We need a cap for each end of a ball carriage, 100,000 a year. It turns four rows of 5.5 mm balls from y 13 to y 23, at heights 11 and 19, and spreads grease at 10 bar. Depths run from the steel end face, heights from the rail's foot.

- Steel: 2.5 holes, 5 deep, at y 27, height 15.
- Screws at y 24.5, height 27.3: shoulder 5.3 x 8.65 seating on the steel, collar 7, head 4 high.
- Inner turn guides: half-round, radius 3.3, on the steel at y 18, heights 8.01 to 23.
- Retainer tabs: 2.4 x 1, 3 long, at y 11.4, height 15.
- Rail: 26 wide, 23.5 high, waist 18.2.
- Wiper: 39 wide, top at 26.3, 2.7 thick, pressed in 0.2 by a flat plate.
- Side seals: top at 7.1, out to y 19.3, dovetail lugs 1.4 high at y 18.

M6 nipples fit at front and sides. Stay between heights 5 and 42.

Turns, ducts and pockets in one piece at this volume mean injection moulding. PA6-GF30 is stiff enough to guide the balls.

The outer turns and grease ducts open toward the steel, which closes them, so the mould simply pulls off them. The two side ports lie across that pull and need a slide each. All three ports are moulded at 5 and then tapped M6. Coring comes from the front and leaves at least 1.3 mm round the turns. The depth is 12.7: 7.95 for the turn, 2.25 of wall and 2.5 for the wiper's seat. Tongues reach into the rail's hollow to lift the balls off, and the opening clears the rail by 0.3, narrowing to 0.19.

Pegs of 2.4 line the turns up with the steel. Each screw's shoulder stops on the steel, so I put six crush ribs under its collar. They stand 0.3 too high, and flattening them clamps the cap. A gallery joins the side ports to the centre line, from where two like ducts feed both guides. The guides' pockets are 0.08 short, so the guides stay in during fitting.

The part in build123d (millimetres):

```python
"""End piece. X = 0 lies on the body. port is the bore of the three grease ports: PORT_CORE before they are tapped."""

import math
from build123d import *

END_BREAK = 0.5
RAIL_H = 23.5
RAIL_HEAD = 13
RAIL_WAIST = 9.1
RAIL_BREAK = 0.8
RAIL_ARC = (15, 80)  # where its raceways begin and end, from the level of their row
BALL_D = 5.5
ROW_Y, ROW_MID, ROW_PITCH, CONTACT = 13, 15, 8, 45
ROWS = (ROW_MID - ROW_PITCH / 2, ROW_MID + ROW_PITCH / 2)
GROOVE_R = 0.52 * BALL_D
RETURN_D, TURN_R = 5.9, 5
TURN_Y, RETURN_Y = ROW_Y + TURN_R, ROW_Y + 2 * TURN_R
END_W, END_T, END_Z0, END_Z1, END_R, FRONT_R, DRAFT = 58.5, 12.7, 6, 41, 0.8, 0.5, 1
NOTCH_W, NOTCH_DEEP = 7.5, 4
SCREW_Y, SCREW_Z = 24.5, 27.3
PORT_D, PORT_CORE, PORT_Z, SIDE_PORT_X, SIDE_PORT_Z = 6, 5, 30.5, 6.3, 35.3  # M6 ports for a grease nipple, 7 of entry
PORT_THREAD = 8
BOSS_D = 12
END_GAP, GAP_DRAFT, WALL = 0.3, 0.6, 2
TONGUE_X, TONGUE_Z = 3.6, 0.4  # from here, beyond the row's level, the tongue's edge slants away at 45 degrees
PEG_D = 2.5
PEG_L = 4.5
PEG_Y = 27
PEGS = [(PEG_Y, ROW_MID), (-PEG_Y, ROW_MID)]
DUCT_W, DUCT_DEEP, DUCT_Z, WELL_Y, WELL_Z, WELL_DEEP, WELL_L = 2, 1.2, 28.5, 19.4, 37.5, 9, 3
CORE_W, CORE_Z, CORE_H, CORE_DEEP, LEG_CORE_Y, LEG_CORE_DEEP, TURN_WALL = 30.5, 27.8, 6.7, 9.5, 21.2, 7.5, 1.5
CORE_PIN_D, CORE_PIN_Y, CORE_PIN_DEEP = 2.8, 12.7, 6
PLAY, FIT = 0.2, 0.05  # between mouldings; on a tab, and each side of a peg
GUIDE_R, GUIDE_TOP, GUIDE_GRIP = 3.3, 8, 0.04  # tight at both ends, so that it stays in while the end piece is fitted
GUIDE_FOOT = (ROW_PITCH + RETURN_D) / 2 + GUIDE_GRIP
TAB_Y, TAB_W, TAB_T, TAB_L, TAB_TIP = 11.4, 2.4, 1, 2, 1
WIPER_W = 39
WIPER_Z = 26.3
WIPER_SEAT = 2.5
SEAL_Y = WIPER_W / 2
SEAL_Z = 7.1
LUG_W, LUG_NECK, LUG_H, LUG_L = 2.6, 1.4, 1.4, 2
HEAD_SUNK = 0.05  # under the end piece's front
SHOULDER_L = END_T - NOTCH_DEEP - HEAD_SUNK
SCREW_HOLE = 5.6
CRUSH_RIBS, CRUSH_H, CRUSH_ROOT, CRUSH_TIP = 6, 0.9, 1.1, 0.2  # the collar clamps the end piece through these ribs
CRUSH = 0.3  # by this it flattens them, which takes up the scatter of shoulder and moulding
SEAT_X = SHOULDER_L + CRUSH - CRUSH_H
ON_BASE = (Align.CENTER, Align.MIN)
UP = (Align.CENTER, Align.CENTER, Align.MIN)
DOWN = (Align.CENTER, Align.CENTER, Align.MAX)


def both_sides(half):
    return half + [(-y, z) for y, z in reversed(half)]


def groove_centres(way):
    """Centres of four grooves that touch the balls at the contact angle: way is 1 in the body, -1 in the rail."""
    off, a = way * (GROOVE_R - BALL_D / 2), math.radians(CONTACT)
    return [(side * (ROW_Y - off * math.cos(a)), z + up * off * math.sin(a)) for side in (1, -1) for z, up in zip(ROWS, (-1, 1))]


def rail_outline(gap):
    """The section of rail 30 above its foot, grown by gap. Between the raceways it falls away, which leaves room for the tongues."""
    (y, low), (_, high) = groove_centres(-1)[:2]
    (y0, z0), (y1, z1) = ((y - GROOVE_R * math.cos(a), GROOVE_R * math.sin(a)) for a in map(math.radians, RAIL_ARC))
    shoulder = z1 + (RAIL_HEAD - y1) / math.tan(math.radians(RAIL_ARC[1]))
    with BuildSketch() as outline:
        with BuildLine():
            Polyline((0, 0), (RAIL_HEAD, 0), (RAIL_HEAD, low - shoulder), (y1, low - z1))
            RadiusArc((y1, low - z1), (y0, low - z0), GROOVE_R)
            Polyline((y0, low - z0), (RAIL_WAIST, ROWS[0]), (RAIL_WAIST, ROWS[1]), (y0, high + z0))
            RadiusArc((y0, high + z0), (y1, high + z1), GROOVE_R)
            Polyline((y1, high + z1), (RAIL_HEAD, high + shoulder), (RAIL_HEAD, RAIL_H - RAIL_BREAK), (RAIL_HEAD - RAIL_BREAK, RAIL_H), (0, RAIL_H))
            mirror(about=Plane.YZ)
        make_face()
        offset(amount=gap, kind=Kind.INTERSECTION)
    return outline.sketch


def round_rail(*stations):
    """The room round the rail, through stations (x, gap)."""
    with BuildPart() as room:
        for x, gap in stations:
            with BuildSketch(Plane.YZ.offset(x)):
                add(rail_outline(gap))
        loft(ruled=True)
    return room.part


def seal_rebate():
    """Under the end piece, for both side seals."""
    with BuildPart() as rebate:
        with BuildSketch(Plane.YZ):
            Rectangle(2 * SEAL_Y, 2 * SEAL_Z)
        extrude(amount=END_T - WIPER_SEAT, taper=GAP_DRAFT)
    return rebate.part


def seal_lug():
    """A dovetail on top of the side seal, drawn about Y = 0. Here X = 0 is the floor of the wiper's seat, where it ends."""
    with BuildPart() as lug:
        with BuildSketch(Plane.YZ):
            Polygon(*both_sides([(LUG_NECK / 2, -PLAY), (LUG_NECK / 2, 0), (LUG_W / 2, LUG_H)]), align=None)
        extrude(amount=LUG_L, dir=(-1, 0, 0))
    return lug.part


def crush_rib():
    """As moulded, from the end screw's axis to the wall of its seat."""
    with BuildPart() as rib:
        with BuildSketch(Plane.YZ):
            Polygon(*both_sides([(CRUSH_ROOT / 2, 0), (CRUSH_TIP / 2, CRUSH_H)]), align=None)
        extrude(amount=NOTCH_W / 2)
    return rib.part


port = PORT_D

back, front = Plane.YZ, Plane.YZ.offset(END_T)
seat = Plane.YZ.offset(SEAT_X) * Pos(SCREW_Y, SCREW_Z)
turn_axis = Axis((0, TURN_Y, 0), (0, 0, 1))
with BuildPart() as end:
    with BuildSketch(back):
        with Locations((0, END_Z0)):
            RectangleRounded(END_W, END_Z1 - END_Z0, END_R, align=ON_BASE)
    extrude(amount=END_T, taper=DRAFT)
    fillet(end.edges().group_by(Axis.X)[-1], FRONT_R)
    # opening for rail 30, and the seats of side seals and wiper
    add(round_rail((0, END_GAP), (END_T, END_GAP - END_T * math.tan(math.radians(GAP_DRAFT)))), mode=Mode.SUBTRACT)
    add(seal_rebate(), mode=Mode.SUBTRACT)
    with BuildSketch(front):
        RectangleRounded(WIPER_W, WIPER_Z, WALL, align=ON_BASE)
    extrude(amount=-WIPER_SEAT, mode=Mode.SUBTRACT)
    # coring of the bridge beside the front port's boss; it opens to the front, away from the ducts
    with BuildSketch(front) as coring:
        with Locations((0, CORE_Z)):
            Rectangle(CORE_W, CORE_H, align=ON_BASE)
        with Locations((0, PORT_Z)):
            Circle(BOSS_D / 2, mode=Mode.SUBTRACT)
        fillet(coring.vertices(), WALL / 2)
    extrude(amount=-CORE_DEEP, taper=DRAFT, mode=Mode.SUBTRACT)
    # a gallery joins both side ports, so that every port feeds the centre line first
    with BuildSketch(back):
        with Locations((0, WELL_Z)):
            SlotCenterToCenter(2 * WELL_Y, DUCT_W)
        with Locations((WELL_Y, WELL_Z - WELL_L / 2), (-WELL_Y, WELL_Z - WELL_L / 2)):
            SlotCenterToCenter(WELL_L, DUCT_W, rotation=90)
    extrude(amount=WELL_DEEP, taper=DRAFT, mode=Mode.SUBTRACT)
    # front port
    with Locations(front * Pos(0, PORT_Z)):
        Hole(port / 2, PORT_THREAD)
    with BuildSketch(front.offset(-PORT_THREAD)):
        with Locations((0, PORT_Z)):
            Circle(PORT_CORE / 2)
    extrude(amount=PORT_THREAD - END_T, taper=-DRAFT, mode=Mode.SUBTRACT)
    # the hollows of one side, mirrored
    with BuildPart(mode=Mode.SUBTRACT):
        # notch for the end screw's head
        with BuildSketch(front):
            with Locations((SCREW_Y + NOTCH_W / 2, SCREW_Z)):
                SlotCenterToCenter(NOTCH_W, NOTCH_W)
        extrude(amount=-NOTCH_DEEP, taper=DRAFT)
        # the collar's sunk seat with its crush ribs, and the screw's hole
        with BuildSketch(front * Pos(SCREW_Y, SCREW_Z)):
            Circle(NOTCH_W / 2)
        extrude(amount=SEAT_X - END_T, taper=DRAFT)
        with Locations(seat):
            with PolarLocations(0, CRUSH_RIBS):
                add(crush_rib(), mode=Mode.SUBTRACT)
            Cylinder(SCREW_HOLE / 2, NOTCH_DEEP, align=UP)
        with BuildSketch(seat):
            Circle(SCREW_HOLE / 2)
        extrude(amount=-SEAT_X, taper=-DRAFT)
        # two outer turns and the turn guide's pocket; each turn runs out into the rail's hollow as a tongue
        with BuildSketch(Plane.YZ):
            with Locations(*[(RETURN_Y, z) for z in ROWS]):
                Circle(RETURN_D / 2)
                Rectangle(TURN_R, RETURN_D, align=(Align.MAX, Align.CENTER))
            with Locations((TURN_Y, ROW_MID - GUIDE_FOOT + GUIDE_GRIP)):
                Rectangle(GUIDE_R, GUIDE_FOOT + GUIDE_TOP - 2 * GUIDE_GRIP, align=Align.MIN)
        revolve(axis=turn_axis, revolution_arc=-180)
        # over the rail's raceway, where no ball bears on it, the tongue is cut back to a blunt edge
        for z, up in zip(ROWS, (-1, 1)):
            with BuildPart():
                with BuildSketch(Plane.XZ):
                    Polygon((0, z + up * TONGUE_Z), (TONGUE_X, z + up * TONGUE_Z), (TONGUE_X + TURN_R, z + up * (TONGUE_Z + TURN_R)),
                            (0, z + up * TURN_R), align=None)
                extrude(amount=TURN_Y, dir=(0, 1, 0))
                with Locations(back * Pos(ROW_Y, z)):
                    Cylinder(RETURN_D / 2, END_T, align=UP, mode=Mode.INTERSECT)
        # pockets for the retainer's tab and the side seal's lug
        with Locations(back * Pos(TAB_Y, ROW_MID)):
            Box(TAB_W + FIT, TAB_T + FIT, TAB_L + TAB_TIP + PLAY, align=UP)
        with Locations((END_T - WIPER_SEAT, TURN_Y, SEAL_Z)):
            add(seal_lug())
        # grease ducts from the gallery past the front port and on to the turn guide, with a well that cores the corner
        with BuildSketch(back):
            for a, b in (((0, WELL_Z), (0, DUCT_Z)), ((0, DUCT_Z), (TURN_Y, DUCT_Z)), ((TURN_Y, DUCT_Z), (TURN_Y, ROW_MID + GUIDE_TOP))):
                SlotArc(Edge.make_line(a, b), DUCT_W)
            with Locations((TURN_Y, ROW_MID + GUIDE_TOP)):  # a bowl that clears the guide's gate
                Circle(DUCT_W)
        extrude(amount=DUCT_DEEP)
        with BuildSketch(back):
            SlotArc(Edge.make_line((TURN_Y, DUCT_Z), (TURN_Y, DUCT_Z - WELL_L)), DUCT_W)
        extrude(amount=WELL_DEEP, taper=DRAFT)
        # side port
        with Locations(Plane.XZ.offset(-END_W / 2) * Pos(SIDE_PORT_X, SIDE_PORT_Z)):
            Cylinder(PORT_CORE / 2, END_W / 2 - WELL_Y, align=UP)
            Cylinder(port / 2, PORT_THREAD, align=UP)
        # coring of the leg, which follows the turns
        with BuildSketch(front * Pos(CORE_PIN_Y, ROW_MID)):
            Circle(CORE_PIN_D / 2)
        extrude(amount=-CORE_PIN_DEEP, taper=DRAFT)
        with BuildPart():
            with BuildSketch(front):
                with Locations((LEG_CORE_Y, ROW_MID)):
                    RectangleRounded(END_W / 2 - WALL - LEG_CORE_Y, ROW_PITCH + RETURN_D, WALL / 2, align=(Align.MIN, Align.CENTER))
            extrude(amount=-LEG_CORE_DEEP, taper=DRAFT)
            with Locations((0, TURN_Y)):
                Cylinder(TURN_R + RETURN_D / 2 + TURN_WALL, END_Z1, align=UP, mode=Mode.SUBTRACT)
        mirror(about=Plane.XZ)
    # pegs that line the turns up with the returns; they enter before the retainers' tabs
    with Locations(*[back * Pos(*peg) for peg in PEGS]):
        Cylinder(PEG_D / 2 - FIT, PEG_L, align=DOWN)
    chamfer(end.edges().group_by(Axis.X)[0], END_BREAK)

result = end.part
```
